Design the first gear of a toy's dance drive. It sits on the motor's knurled 2 mm steel shaft, which ends 11.8 mm from the motor's face. Use that face and the shaft's axis as datum.

It drives a crown wheel of 36 teeth, module 0.5, at right angles, with a reduction of 3.6. The crown's teeth lie 8.8 to 10.1 mm from the motor's face. Their tips are 2.23 mm from the shaft's axis and their roots 3.33 mm. The motor's boss and the floor under it take up the first 1.5 mm.

The motor runs at 2,900 rpm with 0.6 mN m, and stalls at 3.5 mN m. The gears are greased and enclosed. We build 200,000 a year, one in each toy.

A reduction of 3.6 from 36 teeth means ten teeth here. Ten standard teeth have a thin, undercut root, so I shift the profile outward by 0.35 of the module. The root then lies at 2.05 mm radius and leaves 1.06 mm of wall over the bore. The tip, at 3.18 mm, clears the crown's roots by 0.15.

Acetal runs quietly against a plastic wheel. At stall the teeth carry 3.5 / 2.5 = 1.4 N. At this volume moulding beats cutting.

The gear is 5 mm long. Set from 6 to 11 mm on the shaft, it covers the crown's teeth with room at both ends, so its place along the shaft is not critical. The bore is 1.98 mm: a light press, with the knurl carrying the torque. Both mouths have a 0.25 mm lead-in.

The model, in FreeCAD:

```python
"""Motor pinion. z runs along the shaft, away from the motor; z = 0 lies 6 mm from the motor's face."""

import math

import FreeCAD as App
import Part
from FreeCAD import Vector


def polar(r, angle, z):
    return Vector(r * math.cos(math.radians(angle)), r * math.sin(math.radians(angle)), z)


MODULE, PRESSURE_ANGLE, SHIFT = 0.5, 20, 0.35
PINION_BACKLASH, WHEEL_BACKLASH = 0.03, 0.11
PINION = 10
SHAFT_D = 2
PRESS = 0.02  # light, so that no hub splits: the shaft's knurl carries the torque
MOTOR_PINION_H = 5


def turned(points):
    """A body of revolution about z through (radius, z) corners."""
    corners = [Vector(r, 0, z) for r, z in points]
    profile = Part.Face(Part.makePolygon(corners + corners[:1]))
    return profile.revolve(Vector(0, 0, 0), Vector(0, 0, 1), 360)


def bore(d, z0, z1, chamfer_by=0.25):
    """A hole along z with a lead-in at both mouths."""
    r, c = d / 2, chamfer_by
    return turned([(0, z0), (r + c, z0), (r, z0 + c), (r, z1 - c), (r + c, z1), (0, z1)])


def spur(teeth, z0, z1):
    """Involute teeth. A pinion is shifted out and has a tooth on +x; a wheel is shifted in and has a gap there."""
    shift, phase, backlash = (SHIFT, 0, PINION_BACKLASH) if teeth < 17 else (-SHIFT, 180 / teeth, WHEEL_BACKLASH)
    angle, r = math.radians(PRESSURE_ANGLE), MODULE * teeth / 2
    base, tip, root = r * math.cos(angle), r + MODULE * (1 + shift), r - MODULE * (1.25 - shift)

    def involute(a):
        return math.tan(a) - a

    def half(at):
        thickness = (math.pi / 2 + 2 * shift * math.tan(angle) - backlash / MODULE) / teeth
        return math.degrees(thickness + involute(angle) - involute(math.acos(min(base / at, 1))))

    start, edges = max(base, root), []
    for k in range(teeth):
        middle = phase + 360 * k / teeth
        up, down = [
            [polar(at, middle + way * half(at), z0) for at in (root, start, (start + tip) / 2, tip)]
            for way in (-1, 1)
        ]
        following = polar(root, middle + 360 / teeth - half(root), z0)
        if start > root:
            edges.append(Part.makeLine(up[0], up[1]))
        edges.append(Part.Arc(up[1], up[2], up[3]).toShape())
        edges.append(Part.makeLine(up[3], down[3]))
        edges.append(Part.Arc(down[3], down[2], down[1]).toShape())
        if start > root:
            edges.append(Part.makeLine(down[1], down[0]))
        edges.append(Part.makeLine(down[0], following))
    return Part.Face(Part.Wire(edges)).extrude(Vector(0, 0, z1 - z0))


pinion = spur(PINION, 0, MOTOR_PINION_H)
pinion = pinion.cut(bore(SHAFT_D - PRESS, 0, MOTOR_PINION_H))

result = pinion
Part.show(result)
```
